- Sits on the end of a grinder's reversing lever. The table's dogs strike it from left and right, and the operator can push it by hand.
- Yearly quantity: 200.
- Datum: the M6 hole near the lever's end, in the lever's middle plane.
- Lever: 8 mm thick, 16 mm wide, ending 9 mm above the hole with 6.5 mm corners. It swings 6° each way about an axis 136 mm below.
- A handle with an M6 stud screws in from the front and holds the block.
- Dogs: flat tips of 4 mm diameter, 2 mm above the hole and 2 mm in front of the plane; up to 1,200 N. Their bodies reach 11 mm in front of the plane.
- Table: its face is 9 mm behind the plane.
- Bed: its top is 18 mm below the hole, its front 15 mm in front of the plane.

The dogs need a firm target and the hand needs a broad one, so the part is a block with a paddle, milled in one piece from C45.

A slot 16.1 mm wide fits over the lever and keeps the block from turning, so one stud through a 6.6 mm hole is enough. The block is 24 mm wide. That leaves cheeks of 4 mm, but the dogs hit them right beside the lever, which backs them up. Under a dog's tip the pressure is 1,200 N / 12.6 mm² = 95 N/mm² while the lever stands upright. At either end of the swing the block's side leans 6°, and the tip bears only on its rim. There the C45, at about 200 HB or 2,000 N/mm², gives way until 1,200 N / 2,000 N/mm² = 0.6 mm² bears. That is a strip 0.37 mm wide at the tip's rim, and a dent of 0.37 mm x tan 6° = 0.04 mm, which the table's reversing can bear.

The paddle is 20 mm high and 8 mm thick, and reaches 60 mm to the left of the block. It starts 16 mm in front of the lever's plane. There it passes the dogs with 5 mm to spare, and its end can dip in front of the bed as the lever swings.

The block's back is 2 mm clear of the table. Its underside is 3 mm above the bed, and still more than 1 mm at full swing.

The model, in build123d:

```python
"""Trip block. The dogs strike its sides; the paddle throws it by hand.

The origin is the datum. On the machine x points right, y up and z to the front; UP below is only the program's z.
"""

from build123d import *

UP = (0, 0, 1)
HERE = Location()
CUT = Mode.SUBTRACT
TRIP_HALF, TRIP_THICK, TRIP_PADDLE = 8, 8, 16


def ends(size):
    return (-size, size) if isinstance(size, (int, float)) else sorted(size)


def block(xs, ys, zs, mode=Mode.ADD, r=0, along=Axis.Z):
    """A block between limits (one number: that far each way), its edges along one axis rounded."""
    limits = [ends(size) for size in (xs, ys, zs)]
    with BuildPart() as feature:
        with Locations(tuple(sum(pair) / 2 for pair in limits)):
            Box(*(high - low for low, high in limits))
        if r:
            fillet(feature.edges().filter_by(along), r)
    add(feature.part, mode=mode)


def slab(sketch, zs, mode=Mode.ADD, at=HERE, draft=0):
    """A sketch drawn out between two heights."""
    low, high = ends(zs)
    with BuildPart() as feature:
        extrude(sketch, high - low, dir=UP, taper=draft)
    add(at * Pos(0, 0, low) * feature.part, mode=mode)


def prism(axis, corners, limits, mode=Mode.ADD, r=0):
    """An outline of (y, z), (x, z) or (x, y) drawn out along "x", "y" or "z"."""
    with BuildSketch() as outline:
        Polygon(*corners, align=None)
        if r:
            fillet(outline.vertices(), r)
    low, high = ends(limits)
    slab(outline.sketch, (-high, -low) if axis == "y" else (low, high), mode, {"x": Plane.YZ, "y": Plane.XZ, "z": Plane.XY}[axis].location)


def spun(corners, mode=Mode.ADD, at=HERE, r=0):
    """A section of (diameter, z) turned about z."""
    with BuildPart() as feature:
        with BuildSketch(Plane.XZ) as section:
            Polygon(*[(d / 2, z) for d, z in corners], align=None)
            if r:
                fillet([v for v in section.vertices() if v.X > 0], r)
        revolve(axis=Axis.Z)
    add(at * feature.part, mode=mode)


def steps(start, *lengths, mode=Mode.ADD, at=HERE, lead=0):
    """A stepped shaft or bore along z from start: (diameter, up to z), ...; lead chamfers both ends."""
    corners = []
    for d, end in lengths:
        corners += [(d, start), (d, end)]
        start = end
    (d0, z0), (d1, z1) = corners[0], corners[-1]
    if lead:
        corners = [(d0 - 2 * lead, z0), (d0, z0 + lead), *corners[1:-1], (d1, z1 - lead), (d1 - 2 * lead, z1)]
    spun([(0, z0), *corners, (0, z1)], mode, at)


def bore(start, *lengths, at=HERE):
    steps(start, *lengths, mode=CUT, at=at)


with BuildPart() as trip:
    block(12, (-15, 14), (-7, TRIP_PADDLE), r=3.5)
    prism("z", [(12, -15), (12, 14), (-12, 14), (-12, 5), (-72, 5), (-72, -15)], (TRIP_PADDLE, 24), r=3.5)
    block(TRIP_HALF + 0.05, (-25, 10), (-7, TRIP_THICK / 2), CUT, r=4.5)
    bore(0, (6.6, 24))

result = trip.part
```
